Owners of a desk robot switch its microphones off with a fingertip at the back. This part links the finger to a small slide switch inside. Distances run outward from the rear cover's inner face.

- Cover: 2 mm thick, with a slot 7.2 mm long and 4.2 high.
- Switch: its face is at -1.5 mm. The lever, 1.5 mm square, ends at +0.5 and is centred on the slot at mid-travel.
- Travel is 2 mm, about 2 N by hand. The switch's own detent and stops must set both positions.
- The slot should stay covered in both positions.
- It is laid on the lever before the cover closes, without a fastener.
- It should be easy to feel, and match a black plastic cover.
- 1,500 a year.

The part can be trapped: between switch and cover there is 1.5 mm, so a flange 1 mm thick runs there with 0.25 mm free on each side. It is moulded in PC-ABS like the cover it shows against.

The flange is 10 x 5.8 mm. Moved 1 mm either way, it still overlaps the slot's end by about 0.4 mm.

The nub is 4.4 x 3.6 mm. At each end of travel it stops 0.4 mm short of the slot's end, so the switch reaches its detent first. It stands 1.5 mm proud, with three V-shaped flutes, 0.35 mm deep, for grip.

A square pocket of 1.7 mm takes the lever with 0.1 mm a side. It is 2.3 mm deep, so the lever's tip doesn't touch its floor, and its mouth is chamfered to find the lever.

CAD program (build123d, mm):

```python
"""Mute slider. Its flange is trapped between switch and cover, and a square pocket takes the lever.

The part is drawn with z outward from the flange's inner face, which lies at -1.25 from the cover's inner face.
DEPTH, COVER_Z and SLIDER_Z count from the front of the case.
"""

from build123d import *

DEPTH = 46
LEAD = 0.3
DEEP_DRAFT, DRAFT = 0.6, 1.5  # degrees on deep and on short moulded faces
LEVER_W = 1.5
LEVER_L = 2
COVER_T = 2
NUB_W = 4.4
NUB_H = 3.6
NUB_R = 0.8
NUB_PROUD = 1.5
FLUTES, FLUTE_PITCH, FLUTE_DEPTH = 3, 1.1, 0.35  # grip on the nub
SLIDER_W, SLIDER_H, SLIDER_T, SLIDER_PLAY, LEVER_PLAY = 10, 5.8, 1, 0.25, 0.1
COVER_Z = DEPTH - COVER_T
SLIDER_Z = COVER_Z - SLIDER_PLAY - SLIDER_T


def roots(part, z):
    """The edges where bosses, ribs and walls rise from the flat at z."""
    flats = [f for f in part.faces().filter_by(Plane.XY) if abs(f.center().Z - z) < 1e-6]
    return [e for f in flats for w in f.inner_wires() for e in w.edges()]


with BuildPart() as slider:
    with BuildSketch():
        RectangleRounded(SLIDER_W, SLIDER_H, NUB_R)
    extrude(amount=SLIDER_T, taper=DRAFT)
    with BuildSketch(Plane.XY.offset(SLIDER_T)):
        RectangleRounded(NUB_W, NUB_H, NUB_R)
    extrude(amount=SLIDER_PLAY + COVER_T + NUB_PROUD, taper=DEEP_DRAFT)
    fillet(roots(slider, SLIDER_T), SLIDER_PLAY)
    chamfer(slider.edges().group_by(Axis.Z)[-1], LEAD)
    with BuildSketch(Plane.XZ):  # flutes for the fingertip
        with Locations((0, DEPTH + NUB_PROUD - SLIDER_Z)):
            with GridLocations(FLUTE_PITCH, 0, FLUTES, 1):
                RegularPolygon(FLUTE_DEPTH, 4)
    extrude(amount=NUB_H, both=True, mode=Mode.SUBTRACT)
    with BuildSketch():
        Rectangle(LEVER_W + 2 * LEVER_PLAY, LEVER_W + 2 * LEVER_PLAY)
    extrude(amount=LEVER_L + LEAD, mode=Mode.SUBTRACT)
    chamfer(slider.faces().sort_by(Axis.Z)[0].inner_wires()[0].edges(), LEAD)

result = slider.part
```
